A round motor lies on a toy car's floor plate, and a pair of identical clips, one each side, has to hold it down. Design the clip. The datum is the motor's axis.

The steel can is 24 mm across, and the plate's top is 12 mm below the axis. An M3 screw comes up through the plate 16 mm to the side. The can's closed end is 2.5 mm behind that screw, and the can runs 22 mm forward of it. An M3 x 22 screw with a nut draws the two clips together above the motor. A solar panel passes 29 mm above the axis. Behind, keep within 10 mm of the screw.

Motor torque is only 1 mN·m, but the motor weighs 31 g and the car gets dropped. A child fits the clips with a screwdriver and spanner. 60,000 a year.

A strip that follows the can holds it down and sideways at once. I stamp it from 0.6 mm DC01 steel, form it on slides and blacken it.

From the foot, flat on the plate with its 3.2 mm hole 16 mm out, the strip folds up and wraps about 96° of the can. It ends 45° above the axis, so tightening the top screw pulls the motor down as well as in. The arc's radius is 11.96 mm against the can's 12, so the springy strip grips as it is drawn up.

A straight tab then rises to 20.25 mm above the axis. The two tabs stand 15 mm apart, so the 22 mm screw passes both, fills its nut and has 3.4 mm to spare.

The clip is 17 mm wide, centred on the foot screw. Of that, about 10 mm bears on the can and the rest overhangs its rounded closed end. The free corners have 1 mm radii.

The part in CadQuery (millimetres):

```python
"""Motor holder. Origin on the can's axis, which runs along x; the foot points to +y."""

import math
import cadquery as cq

REAR_TYRE_D = 36.5
MOTOR_D = 24
REAR_Z = REAR_TYRE_D / 2
M3_HOLE = 3.2
STRIP = 0.6
CLAMP_W = 17
CLAMP_GAP = 15  # between the tabs
CLAMP_TOE_Y = 19.5
CLAMP_BOLT_Y = 16
CLAMP_CROSS_Z = 33
CLAMP_TOP_Z = 38.5
CLAMP_FOLD_R = 0.6
CLAMP_NECK_R = 1
CLAMP_FLAT = 0.8  # straight between two bends
CLAMP_CORNER_R = 1
CLAMP_PINCH = 0.04  # the springy jaws are curved this much tighter than the can
CLAMP_R = MOTOR_D / 2 - CLAMP_PINCH


def polar(radius, angle, center=(0, 0)):
    return (
        center[0] + radius * math.cos(math.radians(angle)),
        center[1] + radius * math.sin(math.radians(angle)),
    )


def clamp_path():
    """The holder's section about the can's axis: centres of its fold and neck, and the angles from +y at which its arc begins and ends."""
    fold_reach, neck_reach = CLAMP_R + STRIP + CLAMP_FOLD_R, CLAMP_R + STRIP + CLAMP_NECK_R
    fold_z, neck_y = STRIP + CLAMP_FOLD_R - MOTOR_D / 2, CLAMP_GAP / 2 + STRIP + CLAMP_NECK_R
    fold = (math.sqrt(fold_reach**2 + CLAMP_FLAT**2 - fold_z**2), fold_z)
    neck = (neck_y, math.sqrt(neck_reach**2 + CLAMP_FLAT**2 - neck_y**2))
    begin = math.degrees(math.atan2(fold[1], fold[0]) + math.atan(CLAMP_FLAT / fold_reach))
    end = math.degrees(math.atan2(neck[1], neck[0]) - math.atan(CLAMP_FLAT / neck_reach))
    return fold, neck, begin, end


fold, neck, begin, end = clamp_path()
can, top = MOTOR_D / 2, CLAMP_TOP_Z - REAR_Z


def strip_face(off):
    """Points along one face of the strip, from toe to top; each bend has a start, a middle and an end."""
    fold_r, neck_r = CLAMP_FOLD_R + STRIP - off, CLAMP_NECK_R + STRIP - off
    return [
        (CLAMP_TOE_Y, off - can),
        # heel
        (fold[0], off - can),
        polar(fold_r, 225 + begin / 2, fold),
        polar(fold_r, 180 + begin, fold),
        # belly
        polar(CLAMP_R + off, begin),
        polar(CLAMP_R + off, (begin + end) / 2),
        polar(CLAMP_R + off, end),
        # throat
        polar(neck_r, 180 + end, neck),
        polar(neck_r, 180 + end / 2, neck),
        (CLAMP_GAP / 2 + off, neck[1]),
        (CLAMP_GAP / 2 + off, top),
    ]


def trace(section, points):
    """Draw on from the first point to the last, with a line before and after each bend."""
    for i in (1, 4, 7):
        section = section.lineTo(*points[i]).threePointArc(points[i + 1], points[i + 2])
    return section.lineTo(*points[-1])


# the face toward deck and can, then the outer face
inner, outer = strip_face(0), strip_face(STRIP)
section = trace(cq.Workplane("YZ").moveTo(*inner[0]), inner)
section = trace(section.lineTo(*outer[-1]), outer[::-1]).close()

holder = (
    section.extrude(CLAMP_W / 2, both=True)
    .edges("(|Z and >Y) or (|Y and >Z)")
    .fillet(CLAMP_CORNER_R)
)

bolt_hole = (
    cq.Workplane("XY", origin=(0, CLAMP_BOLT_Y, -can))
    .circle(M3_HOLE / 2)
    .extrude(1.5 * STRIP, both=True)
)
cross_hole = (
    cq.Workplane("XZ", origin=(0, CLAMP_GAP / 2, CLAMP_CROSS_Z - REAR_Z))
    .circle(M3_HOLE / 2)
    .extrude(1.5 * STRIP, both=True)
)

result = holder.cut(bolt_hole).cut(cross_hole)
```
